A welded robot hull is open at the top and needs a frame there that stiffens it and takes the lid. Ten a year.

The side walls' inner faces are 148 mm apart, and the end skins meet the frame at y ±305 from the hull's middle. The frame's upper face lies flush with the walls' top edges. A foam seal lies on it. The lid's end screws are M4, at x ±20 and ±60, y ±296, and they pull the lid down on metal stops. Bonded seals under their heads keep water out of their holes.

The electronics and chains inside are fitted and serviced from above. The widest item is a loaded plate 120 wide, centred across the hull, which goes straight down between y 137 and 275 and has corners of radius 5. A second plate, 104 wide, reaches y -260. The hull is wet outside and must stay dry within.

This frame is a flat ring, laser-cut from 5052-H32 like the hull it is welded to. It measures 148 × 610 mm, so it fills the space between the walls, the second of which is set against it, and ends where the skins begin.

The opening follows from the widest plate: 128 × 556 mm. The 120 mm plate passes with 4 mm on each side and 3 mm at its rear end. Corners of radius 8 clear that plate's own corners. What remains is a land 10 mm wide along the sides and 27 mm at the ends, where the screws sit 18 mm from the opening.

At 6 mm thick, the ring gives each M4 screw more than eight turns of thread without nuts that could drop into the electronics. The laser leaves the screw holes out. They are drilled 3.3 mm and tapped after welding, because heat would pull finished holes out of line with the lid.

The part in FreeCAD (millimetres):

```python
"""Rim."""

import FreeCAD as App
import Part
from FreeCAD import Vector

ENDS = (-1, 1)  # front, rear
HULL_X = 80
WALL_T = 6
INSIDE_X = HULL_X - WALL_T
DECK_Y = 305
HATCH_W, HATCH_L = 128, 556
COVER_SCREWS = [(x, end * 296) for end in ENDS for x in (-60, -20, 20, 60)]


def holes(points, d):
    """Cylinders for round holes through the rim."""
    return [Part.makeCylinder(d / 2, WALL_T, Vector(x, y, 0)) for x, y in points]


rim = Part.makeBox(2 * INSIDE_X, 2 * DECK_Y, WALL_T, Vector(-INSIDE_X, -DECK_Y, 0))
hatch = Part.makeBox(HATCH_W, HATCH_L, WALL_T, Vector(-HATCH_W / 2, -HATCH_L / 2, 0))
corners = [e for e in hatch.Edges if abs(e.CenterOfMass.z - WALL_T / 2) < 1e-6]
hatch = hatch.makeFillet(8, corners)
rim = rim.cut([hatch] + holes(COVER_SCREWS, 4))

result = rim
Part.show(result)
```
